A hollow float holds the rear of a pool cleaner up. You have its front half; it should displace at least 150 cm³.

Measure from the joint with the rear half, plus toward the front.
- Rear half: HDPE, 76 mm outside with a 77 mm girdle, 4 mm wall. Its rim has a recess 74.3 mm across and 2.5 mm deep, measured as welded: it is moulded 0.3 mm tight, for a shear joint.
- A threaded stem, 12 mm thick, comes in along the axis from the front and ends at 4 mm.
- An HDPE nut for that stem, fixed in your part for good, lies from 16 to 54 mm. It tapers from 17.6 mm at the front to 16.6.
- The cleaner's shell passes 29 mm below the axis at 56 mm.

It works 3 m deep, in sun and chlorine, and water must never get inside. We need 60,000 a year.

Water can only enter through a seam, so I allow one: the joint with the rear half. The stem's well is blind, with a 2.5 mm floor, and the nut in it is wet on both sides and seals nothing.

The outside is half an egg, 76 mm across and 56 mm long, which displaces about 158 cm³ without the flooded well and narrows ahead of the shell. The wall is 4 mm. At 3 m the water presses with only 0.03 MPa, so there is ample margin against creep.

HDPE is light, stands pool water and welds to the nut and the rear half. Sun makes plain HDPE brittle, so the grade must be UV-stabilised. A tongue 3 mm thick and 2.5 mm long enters the other half's recess, and a girdle of 77 mm, part of it on each half, thickens the rim on both sides of the seam.

The well tapers with the nut, then narrows to about 12.6 mm for the stem's tip. A column with walls of 2 to 2.5 mm surrounds it. One core makes the hollow and a pin from the front makes the well.

The model, in build123d:

```python
"""Float nose. The stem's well is blind, so the girdle is the float's only seam."""

import math
from build123d import *

WALL = 2.5
DRAFT = 0.75
STEM_THREAD_D = 12
FLOAT_D = 76
FLOAT_NOSE = 56
FLOAT_WALL = 4
FLOAT_NUT_D, FLOAT_NUT_FROM, FLOAT_NUT_TO = 17.6, 16, 54  # from the girdle


def slope(length, angle=DRAFT):
    return length * math.tan(math.radians(angle))


def plan(corners, radii=0, z=0, inset=0):
    """A polygon with round corners at height z, its sides moved in by inset (corners counter-clockwise)."""
    points = [Vector(x, y, z) for x, y in corners]
    radii = radii if isinstance(radii, list) else [radii] * len(points)
    bends = []
    for before, here, after, radius in zip(points[-1:] + points, points, points[1:] + points[:1], radii):
        u, v = (here - before).normalized(), (after - here).normalized()
        here += Vector(-u.Y - v.Y, u.X + v.X) * (inset / (1 + u.dot(v)))
        if radius:
            radius = max(radius - math.copysign(1, u.cross(v).Z) * inset, 0.4)
            half = math.radians(u.get_angle(v)) / 2
            leg = radius * math.tan(half)
            bends.append([here - u * leg, here + (v - u).normalized() * (radius / math.cos(half) - radius), here + v * leg])
        else:
            bends.append([here])
    edges = []
    for bend, following in zip(bends, bends[1:] + bends[:1]):
        if len(bend) > 1:
            edges.append(Edge.make_three_point_arc(*bend))
        edges.append(Edge.make_line(bend[-1], following[0]))
    return Face(Wire(edges))


def turned(points, at=Location(), radii=0):
    """An outline of (radius, height) points, and the axis that it is revolved about."""
    axis = Plane(at)
    return at * Plane.XZ.location * plan(points, radii), Axis(axis.origin, axis.z_dir)


def egg(length, wall=0.0):
    """Half of the head float, from its girdle along z."""
    with BuildSketch(Plane.XZ) as quarter:
        Ellipse(FLOAT_D / 2 - wall, length - wall)
        Rectangle(FLOAT_D, 2 * length, align=(Align.MIN, Align.MIN), mode=Mode.INTERSECT)
    return quarter.sketch


r, well, end = FLOAT_D / 2, FLOAT_NUT_D / 2, STEM_THREAD_D / 2 + 0.3
mouth, foot = well + slope(FLOAT_NOSE - FLOAT_NUT_TO), well - slope(FLOAT_NUT_TO - FLOAT_NUT_FROM)
with BuildPart() as nose:
    revolve(egg(FLOAT_NOSE), Axis.Z)
    revolve(egg(FLOAT_NOSE, FLOAT_WALL), Axis.Z, mode=Mode.SUBTRACT)
    revolve(*turned([(r - 1.5, 0), (r + 0.5, 0), (r + 0.4, 1.5), (r - 1.5, 2.5)]))  # the girdle
    revolve(*turned([(r - FLOAT_WALL + 0.1, 0), (r - FLOAT_WALL + 0.15, -2.5), (r - 0.9, -2.5), (r - 0.85, 0)]))  # tongue of the weld
    revolve(*turned([(0, 0), (end + 2.1, 0), (end + 2.4, FLOAT_NUT_FROM - 4), (foot + 2.3, FLOAT_NUT_FROM - 1), (well + 2.5, FLOAT_NOSE - 4), (0, FLOAT_NOSE - 4)]))
    revolve(*turned([(0, WALL), (end, WALL), (end + 0.2, FLOAT_NUT_FROM), (foot, FLOAT_NUT_FROM), (mouth, FLOAT_NOSE), (0, FLOAT_NOSE)]), mode=Mode.SUBTRACT)

result = nose.part
```
